- Purpose: end the steering's travel at 95° each way, before the drive motor's cables wind up.
- Datum: steering axis, wheel straight ahead, height 0 on the upper face of the turning bearing ring.
- It sits on that face, under two M8 screws at radius 73 mm, at 60° and 120°.
- The fixed frame plate lies from 5 to 13 mm above the datum. Its round opening has a radius of 91 mm, with a tongue that reaches in to radius 82 mm between 227° and 313°.
- The motor, 55 mm in radius, stands inside the ring.
- The bearing's outer ring is fixed under the frame plate. It rises to 5 mm above the datum, and its bore has a radius of 90.2 mm.
- Worst load: the steering drive's full 120 N m against the stop.
- Indoors, some damp. 600 a year.

The piece must reach past the tongue's edge without touching the plate's opening, the bearing's outer ring or the motor. A ring segment does that, laser cut from 12 mm S235, tumbled and zinc plated.

It spans 48° to 132°. From each end to the tongue is then exactly 95°. Its radii are 58 and 89 mm, which leaves 3 mm to the motor, 2 mm to the opening and 1.2 mm to the outer ring. The screws have 0.5 mm of play all round in their holes. As the piece can shift and twist by that, an outer corner can come 0.7 mm nearer to the outer ring, which still leaves 0.5 mm.

At 12 mm thick it overlaps the plate by 7 mm in height, and by 7 mm in radius. The drive's 120 N m acts at about 85.5 mm: 1,400 N on 49 mm², or 29 MPa. A segment only 5 mm thick wouldn't overlap the plate at all.

The two 9 mm holes use screws that are needed anyway, here 10 mm longer. The tongue pushes on one end, outside the pair of screws. The nearer screw takes half of the 1,400 N and another 740 N from the twist, which at their angle add up to about 1,300 N. At about 12 kN and friction of 0.15 it holds 1,800 N, so the stop doesn't slip to the edge of its holes.

The part in build123d (millimetres):

```python
"""Steering stop. It lies on the inner ring, under two of the wheel drive's screws.
Heights here count from the floor: the ring's upper face, the brief's height 0, is at z 337."""

import math
from build123d import *

def sin(degrees):
    return math.sin(math.radians(degrees))


def cos(degrees):
    return math.cos(math.radians(degrees))


HERE = Location()
CUT = Mode.SUBTRACT
CLEAR = {4: 4.5, 5: 5.5, 6: 6.6, 8: 9}  # clearance holes; a tapped hole is drawn at its thread's size


def circle_of(place, radius, angles):
    return [place * Rot(0, 0, a) * Pos(radius, 0) for a in angles]


def raised(places, height):
    return [place * Pos(0, 0, height) for place in places]


def sector(inner, outer, start, end):
    """A piece of a ring between two angles."""
    at = lambda r, a: Vector(r * cos(a), r * sin(a))
    arcs = [Edge.make_three_point_arc(at(r, start), at(r, (start + end) / 2), at(r, end)) for r in (inner, outer)]
    return Face(Wire([*arcs, *(Edge.make_line(at(inner, a), at(outer, a)) for a in (start, end))]))


def slab(plane, outline, start, end, mode=Mode.ADD, taper=0):
    """Extrudes an outline between two heights above a plane."""
    plane = Plane(plane) if isinstance(plane, Location) else plane
    extrude((plane.offset(start) * outline).face(), abs(end - start), dir=plane.z_dir * math.copysign(1, end - start), mode=mode, taper=taper)


def rod(d, start, end, at=HERE, mode=Mode.ADD):
    with Locations(*raised(at if isinstance(at, list) else [at], (start + end) / 2)):
        Cylinder(d / 2, abs(end - start), mode=mode)


def bore(places, d, start=-30, end=30):
    rod(d, start, end, places, CUT)


STOP_ARC = (48, 132)
STOP_T = 12
CROWN_Z = 296
CROWN_T = 15
SLEW_T = 26
DRIVE_BOLTS = circle_of(Pos(0, 0, CROWN_Z + CROWN_T + SLEW_T), 73, range(0, 360, 60))
STOP_BOLTS = DRIVE_BOLTS[1:3]

with BuildPart() as stop:
    slab(Plane.XY.offset(STOP_BOLTS[0].position.Z), sector(58, 89, *STOP_ARC), 0, STOP_T)
    bore(STOP_BOLTS, CLEAR[8])

result = stop.part
```
